A corner leg for a heavy wheeled bench; one design should serve all four corners, each turned a quarter.

- Datum: the bench's middle on the floor. This corner lies at +X, +Y.
- Ends: a sole plate's top at Z 138 and the deck's underside at Z 932. Both have a cut-off corner from (345, 275) to (275, 345).
- Shelf: Z 212 to 220, its edges along X 205 and Y 205.
- Panels close the sides: M5 screws at Z 280, 575 and 870, on the plane Y 205 at X 276 and on the plane X 205 at Y 276.
- A table hangs on one side of the bench: M6 screws at Z 690, 790 and 885, on the plane X 345 at Y 240. The next corner has them mirrored.
- A white diffuser, 75 mm wide and 3 mm thick, is glued behind the slanting face from Z 205 to 875. It shows through a pattern of openings.
- Load: 6.1 kN on one leg when the bench is about to tip. It comes through the castor under the sole plate, whose foot stands on the floor at X 319, Y 319, 13 mm outside the slanting face.
- Indoors, knocked in transport. 1,200 a year.

An open section folded from sheet gives flat faces for every neighbour without added pieces. The leg is laser-cut from 3 mm S235 and bent four times: two returns, two sides and the chamfer between them. It is then welded to sole, shelf and deck.

The returns lie on the planes X 205 and Y 205, where the shelf's edges and the panels meet them. They are 83 mm wide, which leaves room for the M5 nuts.

Sheet of 3 mm is too thin for a good thread, so all screws go into pressed-in nuts. Both sides carry the M6 holes for the table. The same leg therefore fits any corner.

The chamfer has a column of twenty openings with 6 mm webs. About 950 mm² of section remains beside them, so 6.1 kN gives 6.4 MPa in plain compression. The castor's foot stands 63 mm outside the centre of that section, and the bending adds 19 MPa at the chamfer. The sum of 25 MPa is about a ninth of the 235 MPa at which S235 yields.

The model, in build123d:

```python
"""Leg."""

import math
from collections import namedtuple
from functools import cache
from build123d import *

BENCH, LEG_CHAMFER, LEG_SIDE, LEG_RETURN = 345, 275, 205, 262  # from the middle: outer faces, where the chamfer, the leg's side and its return end
CASTOR_HEIGHT = 130
SOLE = 8
DECK = 8
DECK_TOP = 940
STEEL = 3
CELLS_FROM, CELL_STEP, CELLS_HALF, CELL_WEB = 215, 33, 39, 6
CELL_NODES = ((-2, 0, 0), (-15, 4, 6), (12, -3, -5), (-17, 2, -4), (6, -6, 7), (-10, 5, 9), (16, -2, -3), (-4, 7, 2), (13, 0, -8), (-14, -5, 5), (8, 3, 0), (-18, -2, -7), (15, 6, 4), (-6, -4, -6),
              (11, 2, 8), (-16, 0, 3), (5, -5, -4), (-12, 4, 6), (14, -3, 0), (0, 0, 0))  # across, along, and the rise of its rib
PANEL_AT = 290
PANEL_SCREWS = (280, 575, 870)
TABLE_SCREWS = (690, 790, 885)
CLINCH = {4: (5.4, 7.9, 2), 5: (6.4, 8.7, 2), 6: (8.7, 11, 4)}  # self-clinching nuts: hole, body, height


def chamfered(points):
    """An outline (r, z); a third figure chamfers that corner."""
    out = []
    for before, p, after in zip(points[-1:] + points[:-1], points, points[1:] + points[:1]):
        for q in (before, after) if len(p) > 2 else ():
            t = p[2] / math.dist(p[:2], q[:2])
            out.append((p[0] + t * (q[0] - p[0]), p[1] + t * (q[1] - p[1])))
        out += [p] * (len(p) == 2)
    return out


def turned(points):
    """The half section of a round piece, as a face to revolve about Z."""
    return Face(Wire.make_polygon([(r, 0, z) for r, z in chamfered(points)]))


Holes = namedtuple("Holes", "plane points d depth thread thread_depth sink_d sink reamed above cone flat", defaults=(0, 0, 0, 0, False, 0, False, False))


def sink(*sets):
    """Cuts the holes into the part that is being built."""
    tools = []
    for h in sets:
        if h.reamed:
            side = [(h.d / 2, h.above), (h.d / 2, -h.depth), (h.d / 2 - 0.1, -h.depth), (h.d / 2 - 0.1, -h.depth - 1)]
        else:
            step, wide = (h.thread_depth, h.thread) if h.thread else (h.sink, h.sink_d * (not h.cone))
            neck = wide or h.d
            side = [(h.sink_d / 2 + h.above, h.above), (neck / 2, (neck - h.sink_d) / 2)] if h.cone else [(neck / 2, h.above)]
            side += [(wide / 2, -step), (h.d / 2, -step)] * bool(wide) + [(h.d / 2, -h.depth)]
        tip = side[-1][1] - side[-1][0] * math.tan(math.radians(20)) * (not h.flat)
        tool = Solid.revolve(turned([(0, h.above), *side, (0, tip)]), 360, Axis.Z)
        tools += [tool.moved(h.plane.location * Location((*p, 0), (0, 0, 37))) for p in h.points]
    add(tools, mode=Mode.SUBTRACT, clean=False)


Folded = namedtuple("Folded", "corners thick z0 z1")
LEG = Folded(((LEG_RETURN, LEG_SIDE), (BENCH, LEG_SIDE), (BENCH, LEG_CHAMFER), (LEG_CHAMFER, BENCH), (LEG_SIDE, BENCH), (LEG_SIDE, LEG_RETURN)), STEEL, CASTOR_HEIGHT + SOLE, DECK_TOP - DECK)
PANEL_SCREW_AT, TABLE_SCREW_AT = (LEG_RETURN + PANEL_AT) / 2, (LEG_SIDE + LEG_CHAMFER) / 2


def fold(sheet):
    """Adds the sheet to the part that is being built; its inner radius is one thickness."""
    outer, t = [Vector(*p) for p in sheet.corners], sheet.thick
    left = [Vector(a.Y - b.Y, b.X - a.X).normalized() for a, b in zip(outer, outer[1:])]
    inner = [p + (a + b) * (t / (1 + a.dot(b))) for p, a, b in zip(outer, left[:1] + left, left + left[-1:])]
    outline = Face(Wire.make_polygon(outer + inner[::-1]))
    for bends, radius in ((outer[1:-1], 2 * t), (inner[1:-1], t)):
        outline = outline.fillet_2d(radius, [v for v in outline.vertices() if any((Vector(v) - p).length < 0.01 for p in bends)])
    extrude(outline.moved(Pos(0, 0, sheet.z0)), sheet.z1 - sheet.z0, dir=(0, 0, 1))


def flank(sheet, k):
    """The outer face of flank k: X runs along it from its middle, Y is the height."""
    a, b = Vector(*sheet.corners[k]), Vector(*sheet.corners[k + 1])
    along = (b - a).normalized()
    return Plane((a + b) / 2, along, (along.Y, -along.X, 0))


def pierce(sheet, k, cutouts):
    extrude([face.moved(flank(sheet, k).location) for face in cutouts.faces()], sheet.thick, dir=-flank(sheet, k).z_dir, mode=Mode.SUBTRACT)


@cache
def cells():
    """The cell pattern in a leg's chamfer."""
    nodes = [(u, CELLS_FROM + k * CELL_STEP + v) for k, (u, v, _) in enumerate(CELL_NODES)]
    last, faces = len(nodes) - 1, []
    for k in range(len(nodes)):
        ends, side = (max(k - 1, 0), min(k + 1, last)), CELLS_HALF * (1 if k % 2 else -1)
        outline = nodes[ends[0]:ends[1] + 1] + [(side, nodes[e][1] + CELL_NODES[e][2]) for e in ends[::-1]]
        with BuildSketch() as cell:
            Polygon(*(outline[::-1] if side > 0 else outline), align=None)
            offset(amount=-CELL_WEB / 2, kind=Kind.INTERSECTION)
            fillet(cell.vertices(), 2.5)
        faces += cell.faces()
    return Sketch(faces)


def across(sheet, k, points):
    """Places (x, y, z) on flank k, in that flank's own X and Y."""
    return [tuple(flank(sheet, k).to_local_coords(Vector(p)))[:2] for p in points]


def for_nuts(plane, points, m):
    return Holes(plane, points, CLINCH[m][0], STEEL + 0.5)


def leg_holes():
    """For the panels in both returns, and for the table in both sides."""
    returns = [for_nuts(flank(LEG, k), across(LEG, k, [(*p, z) for z in PANEL_SCREWS]), 5) for k, p in ((0, (PANEL_SCREW_AT, LEG_SIDE)), (4, (LEG_SIDE, PANEL_SCREW_AT)))]
    return returns + [for_nuts(flank(LEG, k), across(LEG, k, [(*p, z) for z in TABLE_SCREWS]), 6) for k, p in ((1, (BENCH, TABLE_SCREW_AT)), (3, (TABLE_SCREW_AT, BENCH)))]


with BuildPart() as leg:
    fold(LEG)
    pierce(LEG, 2, cells())
    sink(*leg_holes())

result = leg.part
```
